Please design the seal between a motor's terminal box and the flat pad it stands on. Coolant splashes the joint, which must meet IP65, and motor leads pass through it.

Datum is the centre of the box's foot. The foot is 70 × 82 mm with 8 mm corners, and the pad is larger all round. Four M5 screws at 50 × 58 mm pull the box down. Round each, a cast stop 10 mm across holds the faces 1.3 mm apart. The leads rise through a 28 mm hole in the pad, 22 mm from the centre along the 82 mm side. A rubber grommet in the foot has a lip 27 mm across, which hangs 2 mm below it. Both faces are as cast or milled, and painted. 3,000 a year.

Cast and painted faces are not perfectly flat, so the seal must follow them under light screws. Closed-cell nitrile sponge does that without soaking up coolant, whose oil would swell EPDM. At 2 mm thick it is squeezed to the 1.3 mm gap, or 35%.

A steel-rule die cuts it from sheet in one stroke. It is a full plate with the foot's outline, not a thin frame, so it seals round the leads and the screws and lies flat while the box is lowered.

The lead hole is 28 mm, which clears the grommet's lip by 0.5 mm all round and still leaves 5 mm to the nearest edge. The four holes are 12 mm, which clears the stops by 1 mm all round and leaves 4 mm to the nearest edge. A steel-rule die holds sponge to about 0.5 mm, so with holes of 10.2 mm, which clear the stops by only 0.1 mm all round, some could be caught under the stops and keep them off the pad.

The part in CadQuery (millimetres):

```python
"""Neck gasket."""

import cadquery as cq

FOAM_T = 2
LEAD_HOLE_D = 28
LEAD_HOLE_Y = -22
NECK_L = 70
NECK_W = 82
NECK_R = 8
NECK_STOP_D = 10
STOP_PLAY = 2  # on the diameter: a steel-rule die holds sponge to about 0.5
NECK_SCREWS = (50, 58)


def grid_of(length, width):
    return [(a * length / 2, b * width / 2) for a, b in ((1, 1), (-1, 1), (-1, -1), (1, -1))]


NECK_HOLES = grid_of(*NECK_SCREWS)


gasket = (
    cq.Workplane("XY")
    .box(NECK_L, NECK_W, FOAM_T, centered=(True, True, False))
    .edges("|Z")
    .fillet(NECK_R)
    .faces(">Z")
    .workplane(origin=(0, 0, FOAM_T))
    .pushPoints([(0, LEAD_HOLE_Y)])
    .hole(LEAD_HOLE_D)
    .pushPoints(NECK_HOLES)
    .hole(NECK_STOP_D + STOP_PLAY)
)

result = gasket
```
